A red, rounded shoulder cover is wanted for a toy robot, to look like armour over the arm joint: two per robot, 100,000 a year, and only one design for left and right.

One upright M4 screw holds it. Take that screw's axis and the top of the spacer under it, 9.7 mm across, as datum. The cover's front comes to rest on a steel ridge 25 mm ahead and 4 mm lower, which ends 5 mm outboard of the screw. Between them, 10 mm ahead of the screw, stands another screw head whose top is 2 mm below the datum; do not touch it. On the body side, more heads begin 7 mm from the screw's axis. The outer side is free, and the cover should spread that way by 20 mm or more.

The screw will not stand square to a curved surface, so allow for a lean of about 8°. Nothing may rattle when it is tight.

I choose a three-cornered dome in 0.7 mm DC01, about 42 × 29 mm. It is blanked, pressed, trimmed and pierced, tumbled, then painted red. Steel gives some spring: the screw draws the dome down between spacer and ridge, and that spring keeps it from rattling.

The underside has a 41 mm radius. Resting on the spacer's rear rim and the ridge, it passes about 3 mm above the screw head between them.

To serve both sides, the outline and holes are symmetrical about the line to the tip. The left cap is held by one rear corner hole and the right cap by the other, so most of the width lies outboard each time. Three more holes run forward along the middle and one lies between the corners, six in all.

Holes are 4.6 mm. A 4 mm screw leaning 8° through 0.7 mm of steel needs about 4.15 mm, so it enters freely.

The model, in build123d:

```python
"""Shoulder cap."""

import math
from build123d import *

PITCH = 10
T = 0.7
STRIP_W = 10
END = STRIP_W / 2  # the shell is drawn this far past the centre of the tip's corner, for the outline to trim
CAP_R, CAP_HOLE = 41, 4.6  # the radius is the underside's
CAP_ROW, CAP_SPAN = -13, 10.5  # arcs from the crown to the row of three holes, and between those
CAP_HOLES = [(CAP_ROW, -CAP_SPAN), (CAP_ROW, CAP_SPAN), *[(CAP_ROW + k * PITCH, 0) for k in range(4)]]
CAP_CORNERS = [(-12.6, -9.4, 5.3), (-12.6, 9.4, 5.3), (21, 0, 3.5)]  # in plan: centre and radius


def polar(length, degrees):
    return Vector(length * math.cos(math.radians(degrees)), length * math.sin(math.radians(degrees)))


def dome(reach):
    """A round shell of the cap's curve, with the crown of its underside at the origin."""
    with BuildPart(mode=Mode.PRIVATE) as shell:
        with BuildSketch(Plane.XZ):
            with BuildLine():
                under, over = (CenterArc((0, -CAP_R), r, 90, -math.degrees(math.asin(reach / CAP_R))) for r in (CAP_R, CAP_R + T))
                Line(under @ 0, over @ 0)
                Line(under @ 1, over @ 1)
            make_face()
        revolve()
    return shell.part


def on_cap(along, across):
    """The place on the cap's underside that lies these arcs from its crown, with z square to the surface."""
    return Pos(0, 0, -CAP_R) * Rot(0, math.degrees(along / CAP_R), 0) * Rot(-math.degrees(across / CAP_R), 0, 0) * Pos(0, 0, CAP_R)


def cap_outline():
    """The three round corners in plan, and the straight edges that touch them."""
    touches = []
    for (x0, y0, r0), (x1, y1, r1) in zip(CAP_CORNERS, CAP_CORNERS[1:] + CAP_CORNERS[:1]):
        out = polar(1, math.degrees(math.atan2(y1 - y0, x1 - x0) + math.acos((r0 - r1) / math.hypot(x1 - x0, y1 - y0))))
        touches.append((Vector(x0, y0) + out * r0, Vector(x1, y1) + out * r1))
    with BuildSketch(mode=Mode.PRIVATE) as outline:
        with BuildLine():
            for (start, end), (following, _) in zip(touches, touches[1:] + touches[:1]):
                Line(start, end)
                TangentArc(end, following, tangent=end - start)
        make_face()
    return outline.sketch


shell, outline = dome(CAP_CORNERS[-1][0] + END), cap_outline()
with BuildPart() as part:
    add(shell)
    extrude(outline, CAP_R, both=True, mode=Mode.INTERSECT)
    with Locations(*[on_cap(*hole) for hole in CAP_HOLES]):
        Cylinder(CAP_HOLE / 2, 4 * T, mode=Mode.SUBTRACT)

result = part.part
```
